Sized for 42,000 rpm, this drilling spindle shaft takes 1,000 N of thrust and 500 N sideways at the tool face, 3.5 Nm, up to 22 kN of clamp pull and coolant at 50 bar inside. Measured from the tool face, it receives HSK-C50 holders (socket to DIN 69063) and a clamp cartridge with 22.98 and 21.98 mm pilots and two 11 mm wide lugs, 31 mm across, at 30.5 to 35.5 mm, worked from the side by a 4 mm hex key at 7.5 mm; outside it carries an M52 x 1 nut (13 to 28 mm), 55 mm bore bearings (28 to 64), a 40 mm bore rotor (94 to 216), 35 mm bore bearings (255 to 293), an M34 x 1 nut (293 to 304) and, at 305 mm, a coolant spigot with a 12 mm pilot and M10 x 1 left-hand thread. We need 300 yearly.

The taper must resist wear at every tool change while the core stays tough, so I turn the shaft from 31CrMoV9, gun drill its 5 mm coolant bore, nitride it and grind the fits.

Diameters fall both ways from a 62 mm collar: the front bearings slide on over the nose, and the rotor and rear bearings come from behind. The front seat is 55.035 mm, because at 42,000 rpm the inner rings grow about 0.03 mm more than the shaft. The rotor is shrunk onto a 40.05 mm seat and passes the 39.9 mm length behind it freely.

The cartridge's lugs enter a 31.6 x 14 mm slot and turn into a 33 mm groove, where two M3 screws lock them. The drive keys start at 18 and 21 mm, so a holder fits only with its cross hole under the 6 mm key hole. Two blind holes, 128° and 180° round from it, and six M2 holes in the face serve balancing.

The model, in CadQuery:

```python
"""Shaft."""

from math import cos, radians, sin, tan
import cadquery as cq

FRONT_Z = 28
STACK_Z = 110
REAR_Z = 255
SHAFT_L = 305
SHRINK = 0.05
FRONT_BORE, FRONT_W, FRONT_FIT = 55, 13, 0.035  # fit: keeps the inner ring tight at 42,000 rpm
REAR_BORE, REAR_W, REAR_FIT = 35, 14, 0.015
FRONT_SEAT, REAR_SEAT, REAR_SHOULDER = FRONT_BORE + FRONT_FIT, REAR_BORE + REAR_FIT, 39.9
SPACER_W = 10
FRONT_SET, REAR_SET = 2 * FRONT_W + SPACER_W, 2 * REAR_W + SPACER_W
STACK_L = 90
ROTOR_BORE = 40
END_RING_W = 6
BALANCE_W = 10
NOSE_D, GAUGE_D, GAUGE_AT, TAPER, TAPER_L = 50, 37.998, 5, 10, 16.5
SOCKET_DEPTH, SOCKET_FOOT, TALL_DRIVER_AT, LOW_DRIVER_AT, DRIVER_W, KEY_AT = 25.5, 37, 18, 21, 10.45, 7.5
NECK_D = 23
TAIL_D = 22
TAIL_FLOOR = 44.5
LUG_D = 31
LUG_FROM = 30.5
LUG_TO = 35.5
LUG_ANGLE = 45
NOTCH_CIRCLE = 29.6
ENTRY, ENTRY_ANGLE = (31.6, 14, 3), -30  # the slot that lets the lugs in: length, width, corner
NUT_Z = REAR_Z + REAR_SET
ROTOR_Z, ROTOR_END = STACK_Z - END_RING_W - BALANCE_W, STACK_Z + STACK_L + END_RING_W + BALANCE_W


def polar(d, angle, z=0):
    return cq.Vector(d / 2 * cos(radians(angle)), d / 2 * sin(radians(angle)), z)


def fore(circle, angles, z=0):
    """Mouths of holes in a face that looks forwards."""
    return [cq.Plane(polar(circle, a, z), normal=(0, 0, -1)) for a in angles]


def aft(circle, angles, z):
    """Mouths of holes in a face that looks rearwards."""
    return [cq.Plane(polar(circle, a, z), normal=(0, 0, 1)) for a in angles]


def rim(d, angles, *stations):
    """Mouths of radial holes."""
    return [cq.Plane(polar(d, a, z), normal=polar(2, a)) for a in angles for z in stations]


def chamfered(rows):
    """The corners (radius, z) of a turned outline."""
    corners, points = [cq.Vector(d / 2, z) for d, z, *_ in rows], []
    for k, (corner, row) in enumerate(zip(corners, rows)):
        sides = corners[k - 1], corners[(k + 1) % len(rows)]
        points += [corner + (side - corner).normalized() * row[2] for side in sides] if row[2:] else [corner]
    return [(p.x, p.y) for p in points]


def turned(outside, inside, grooves=()):
    """Revolves the half section between two outlines, and cuts its grooves."""
    body = cq.Workplane("XZ").polyline(chamfered(outside + inside[::-1])).close().revolve(360, (0, 0), (0, 1))
    for mouth, root, z, width in grooves:
        ring = (
            cq.Workplane("XZ", origin=(0, 0, z))
            .center((mouth + root) / 4, 0)
            .rect(abs(mouth - root) / 2, width)
            .revolve(360, (-(mouth + root) / 4, 0), (-(mouth + root) / 4, 1))
        )
        body = body.cut(ring)
    return body


def drilled(body, mouths, d, depth, tap=None, point=140):
    """Cuts holes with their drill points and threads."""
    outline = [(0, 0)]
    if tap:  # tap: (diameter, pitch, depth)
        outline += [(tap[0] / 2, 0), (tap[0] / 2, -tap[2]), (d / 2, -tap[2])]
    else:
        outline += [(d / 2, 0)]
    outline += [(d / 2, -depth), (0, -depth - d / 2 / tan(radians(point / 2)))]
    drill = cq.Workplane("XZ").polyline(outline).close().revolve(360, (0, 0), (0, 1)).val()
    for mouth in mouths:
        body = body.cut(cq.Workplane(obj=drill.moved(cq.Location(mouth))))
    return body


def taper_d(z):
    return GAUGE_D + (GAUGE_AT - z) / TAPER


NOSE_THREAD_D, NOSE_THREAD_START, NUT_THREAD_D = 52, 17, 34
SHAFT_OUT = [(NOSE_D, 0, 0.4), (NOSE_D, NOSE_THREAD_START), (NOSE_THREAD_D, NOSE_THREAD_START, 0.7), (NOSE_THREAD_D, FRONT_Z + 0.5),
             (FRONT_SEAT, FRONT_Z + 0.5, 0.5), (FRONT_SEAT, FRONT_Z + FRONT_SET), (62, FRONT_Z + FRONT_SET, 0.3), (62, 76), (52, 84), (52, ROTOR_Z, 0.5),
             (ROTOR_BORE + SHRINK, ROTOR_Z), (ROTOR_BORE + SHRINK, ROTOR_END), (REAR_SHOULDER, ROTOR_END + 2), (REAR_SHOULDER, REAR_Z, 0.1),
             (REAR_SEAT, REAR_Z), (REAR_SEAT, NUT_Z - 0.5), (NUT_THREAD_D, NUT_Z - 0.5), (NUT_THREAD_D, SHAFT_L, 0.7)]
SPIGOT_PILOT, BORE_D = (12, 8), 5
SHAFT_IN = [(taper_d(0), 0, 0.3), (taper_d(TAPER_L), TAPER_L), (taper_d(TAPER_L), TALL_DRIVER_AT), (26.5, TALL_DRIVER_AT), (26.5, SOCKET_DEPTH),
            (NECK_D, SOCKET_DEPTH), (NECK_D, LUG_TO + 0.5), (TAIL_D, LUG_TO + 2), (TAIL_D, TAIL_FLOOR), (BORE_D, TAIL_FLOOR),
            (BORE_D, SHAFT_L - SPIGOT_PILOT[1]), (SPIGOT_PILOT[0], SHAFT_L - SPIGOT_PILOT[1]), (SPIGOT_PILOT[0], SHAFT_L, 0.7)]
# grooves: two diameters, the middle and the width
SHAFT_RELIEFS = [(NOSE_THREAD_D, 50.6, FRONT_Z - 1.25, 3.5), (NUT_THREAD_D, 32.6, NUT_Z + 0.5, 2)]
TAPER_RELIEF = (36, 37.4, (TAPER_L + TALL_DRIVER_AT) / 2, TALL_DRIVER_AT - TAPER_L)
BAYONET_Z = (LUG_FROM + LUG_TO + 0.5) / 2
BAYONET = (NECK_D, LUG_D + 2, BAYONET_Z, LUG_TO + 0.5 - LUG_FROM)

shaft = turned(SHAFT_OUT, SHAFT_IN, [*SHAFT_RELIEFS, TAPER_RELIEF, BAYONET])
for floor, keys_y in (SOCKET_DEPTH, 0), (LOW_DRIVER_AT, NOSE_D / 2):  # leaves both drive keys, then lowers one
    foot = cq.Workplane("XY", origin=(0, 0, TALL_DRIVER_AT)).circle(SOCKET_FOOT / 2).extrude(floor - TALL_DRIVER_AT)
    keys = cq.Workplane("XY", origin=(0, keys_y, TALL_DRIVER_AT)).rect(DRIVER_W, NOSE_D).extrude(floor - TALL_DRIVER_AT)
    shaft = shaft.cut(foot.cut(keys))
entry = (
    cq.Workplane("XY")
    .rect(ENTRY[0], ENTRY[1])
    .extrude(BAYONET_Z)
    .edges("|Z")
    .fillet(ENTRY[2])
    .rotate((0, 0, 0), (0, 0, 1), ENTRY_ANGLE)
)
shaft = shaft.cut(entry)

# M2 balancing holes
shaft = drilled(shaft, fore(44, range(30, 360, 60)), 1.6, 5.5, (2, 0.4, 4))
# key hole
shaft = drilled(shaft, rim(NOSE_D, [0], KEY_AT), 6, 8, point=118)
# blind holes that balance key hole, jaws and tall key
shaft = drilled(shaft, rim(NOSE_D, [128, 180], KEY_AT), 8, 2, point=118)
# M3 for the screws that lock the lugs
shaft = drilled(shaft, fore(NOTCH_CIRCLE, [LUG_ANGLE, LUG_ANGLE + 180], SOCKET_DEPTH), 2.5, 9, (3, 0.5, 7.5), 118)
# left-hand thread of the spigot
shaft = drilled(shaft, aft(0, [0], SHAFT_L), 9, 23, (10, 1, 20))

result = shaft
```
